At the tail of a quadcopter, a mount has to carry the video antenna and guide two spare wire antennas, each up to 3 mm thick. Axes: x left, y aft, z up, origin midway between the rotors.

It fits round two 6 mm standoffs at (±9.5, 98), between plates at z 3 and z 38. The video antenna is 185 mm long, weighs 13 g and screws onto an SMA socket. The socket's axis leans 40 degrees aft and leaves the mount at y 121.5, z 28 on the middle line. Its thread is 6.35 mm across and 11.5 long; 7 mm must stay free outside. Behind the wall it has an 8 mm hexagon that must not turn, and a cable leads forward from it into the body.

Guide the wires about 28 mm to each side, near y 120. The rear propellers sweep 229 mm discs about (±150, 122.5) at z 25 to 37; stay 5 mm clear. It will be hit in crashes. Yearly quantity 20,000.

Because it gets hit, the mount should bend and not snap, so it is moulded in TPU. Two sleeves, 10 mm across, slip over the standoffs and fill the 35 mm between the plates, which keep them from sliding; the standoffs, just as long, take the clamping.

Between the sleeves a hood runs aft and ends in a slope square to the antenna's axis. The wall there is 3.5 mm thick, which leaves 8 mm of thread outside. Inside, the hood's walls stand 8.2 mm apart and stop the 8 mm hexagon from turning. The hood is open below and in front, so the socket goes in from beneath and its cable runs forward.

Two swept horns reach out to x ±28, each with a 3.2 mm hole near its tip for a wire. They lie at the blades' height and keep 7.3 mm from the discs. The holes run fore and aft, because holes along x would aim the wires at the blades: a wire that stood out 2.7 mm would break the 5 mm limit and at 7.7 mm it would reach the disc. They sit at x ±24, as near the tips as the walls allow, and a 3 mm wire led straight aft passes 10 mm from the disc. That is 4 mm inside the 28 asked for; a hole at 28 with 2 mm of wall outside it would bring the horn to 3.9 mm from the disc. The horns are cored from below to about 2 mm walls, so that they cool evenly. The coring stops 2 mm short of each hole, so that the pin that forms it need not pass through the core. These pins sit on slides drawn aft, and one more, drawn along the antenna's axis, forms the socket's hole.

The part in CadQuery (millimetres):

```python
"""Tail mount."""

import math
import cadquery as cq

LOWER_T = 3
BAY = 35  # clear height between lower and top plate
TOP_Z = LOWER_T + BAY
TAIL_POST = (9.5, 98)
DRAFT = 1
LEAST_DRAFT, ROOT_R, POCKET_R = 0.6, 0.8, 1.5  # on sleeves and bores; in the floors and corners of pockets
SLEEVE_D, SLEEVE_BORE = 10, 6.1  # they push over the standoffs and are held between the plates
MOUNT_TOP, MOUNT_T, HOOD_W, HOOD_H, HOOD_LAND, HOOD_CHIN = 32.6, 8.5, 17.2, 14, 1, 3
HORN_ROOT, HORN_TIP, HORN_W, HORN_BORE = (7, 116), (28, 119.5), 7, 3.2
HORN_HOLE = (24, 119)  # it runs fore and aft, so that the wire stays clear of the propeller
HORN_CHANNEL, HORN_WALL = (8, 19, 3.6), 2  # they are cored from below, short of the hole: from, to (back from the tip), width
SMA_AT, SMA_LEAN, SMA_PLATE, SMA_HOLE = (121.5, 28), 40, 3.5, 6.6
HOOD_ROOM = 8.2  # its side walls hold the socket's hexagon against turning


def sin(angle):
    return math.sin(math.radians(angle))


def tan(angle):
    return math.tan(math.radians(angle))


def pair(x, y):
    return [(x, y), (-x, y)]


def turned(*points):
    """A section (radius, z) to revolve about z."""
    return cq.Workplane("XZ").polyline(points).close().revolve(360, (0, 0, 0), (0, 1, 0))


def sleeve(parting):
    r, slope = SLEEVE_D / 2, tan(LEAST_DRAFT)
    return turned((0, LOWER_T), (r - (parting - LOWER_T) * slope, LOWER_T), (r, parting), (r - (TOP_Z - parting) * slope, TOP_Z), (0, TOP_Z))


def sleeve_bore(parting):
    r, slope = SLEEVE_BORE / 2, tan(LEAST_DRAFT)
    return turned((0, LOWER_T), (r + (parting - LOWER_T) * slope, LOWER_T), (r, parting), (r + (TOP_Z - parting) * slope, TOP_Z), (0, TOP_Z))


SMA = cq.Plane(cq.Location((0, *SMA_AT), (1, 0, 0), -SMA_LEAN))
MOUNT_BOTTOM = MOUNT_TOP - MOUNT_T
HORN_ANGLE = math.degrees(math.atan2(HORN_TIP[1] - HORN_ROOT[1], HORN_TIP[0] - HORN_ROOT[0]))
HORNS = [
    cq.Plane(cq.Location((side * HORN_TIP[0], HORN_TIP[1], MOUNT_BOTTOM), (0, 0, 1), 90 - side * (90 - HORN_ANGLE)))
    for side in (1, -1)
]  # x points out of each tip


def on_hood(z, under=0):
    """The point (y, z) of the hood's sloping end, or of a face so far under it."""
    return SMA_AT[0] + (SMA_AT[1] - z) / tan(SMA_LEAN) - under / sin(SMA_LEAN), z


def hood_room():
    """Open below and toward the front."""
    ceiling, bottom = MOUNT_TOP - SMA_PLATE, MOUNT_TOP - HOOD_H
    front = TAIL_POST[1] - SLEEVE_D
    half = HOOD_ROOM / 2
    foot = half + (ceiling - bottom) * tan(DRAFT)
    section = (
        cq.Workplane("XZ")
        .polyline([(foot, bottom), (half, ceiling), (-half, ceiling), (-foot, bottom)])
        .close()
        .extrude(-2 * SMA_AT[0])
    )
    return (
        cq.Workplane("YZ")
        .polyline([(front, bottom), on_hood(bottom, SMA_PLATE), on_hood(ceiling, SMA_PLATE), (front, ceiling)])
        .close()
        .extrude(HOOD_W, both=True)
        .intersect(section)
    )


def horn_channel(horn):
    """The room of a cored pocket, with its draft and a rounded floor."""
    start, end, width = HORN_CHANNEL
    return (
        cq.Workplane(horn)
        .center(-(start + end) / 2, 0)
        .rect(end - start - 2 * POCKET_R, width - 2 * POCKET_R)
        .offset2D(POCKET_R)
        .extrude(MOUNT_T - HORN_WALL, taper=DRAFT)
        .faces(">Z")
        .edges()
        .fillet(ROOT_R)
    )


posts, y, bottom, nose = pair(*TAIL_POST), TAIL_POST[1], MOUNT_TOP - HOOD_H, on_hood(MOUNT_BOTTOM + HOOD_LAND)
length = math.dist(HORN_ROOT, HORN_TIP)

# a hood whose sloping end carries the antenna socket
hood_sides = (
    cq.Workplane("XY", origin=(0, (y + nose[0] + 1) / 2, MOUNT_BOTTOM))
    .rect(HOOD_W, nose[0] + 1 - y)
    .extrude(HOOD_H, both=True, taper=DRAFT)
)
mount = (
    cq.Workplane("YZ")
    .polyline([(y, bottom), (nose[0] - HOOD_CHIN, bottom), (nose[0], MOUNT_BOTTOM), nose, on_hood(MOUNT_TOP), (y, MOUNT_TOP)])
    .close()
    .extrude(HOOD_W, both=True)
    .intersect(hood_sides)
)

for post in posts:
    mount = mount.union(sleeve(MOUNT_BOTTOM).translate((*post, 0)))

for horn in HORNS:  # swept holders for wire antennas
    mount = mount.union(
        cq.Workplane(horn).center(-length / 2, 0).rect(length, HORN_W).extrude(MOUNT_T, taper=DRAFT)
    )

horn_holes = (
    cq.Workplane("XZ", origin=(0, HORN_HOLE[1], MOUNT_BOTTOM + MOUNT_T / 2))
    .pushPoints(pair(HORN_HOLE[0], 0))
    .circle(HORN_BORE / 2)
    .extrude(HORN_W, both=True)
)
mount = mount.cut(horn_holes).cut(hood_room())

for horn in HORNS:
    mount = mount.cut(horn_channel(horn))

mount = mount.cut(cq.Workplane(SMA).circle(SMA_HOLE / 2).extrude(-SMA_PLATE))

for post in posts:
    mount = mount.cut(sleeve_bore(MOUNT_BOTTOM).translate((*post, 0)))

result = mount
```
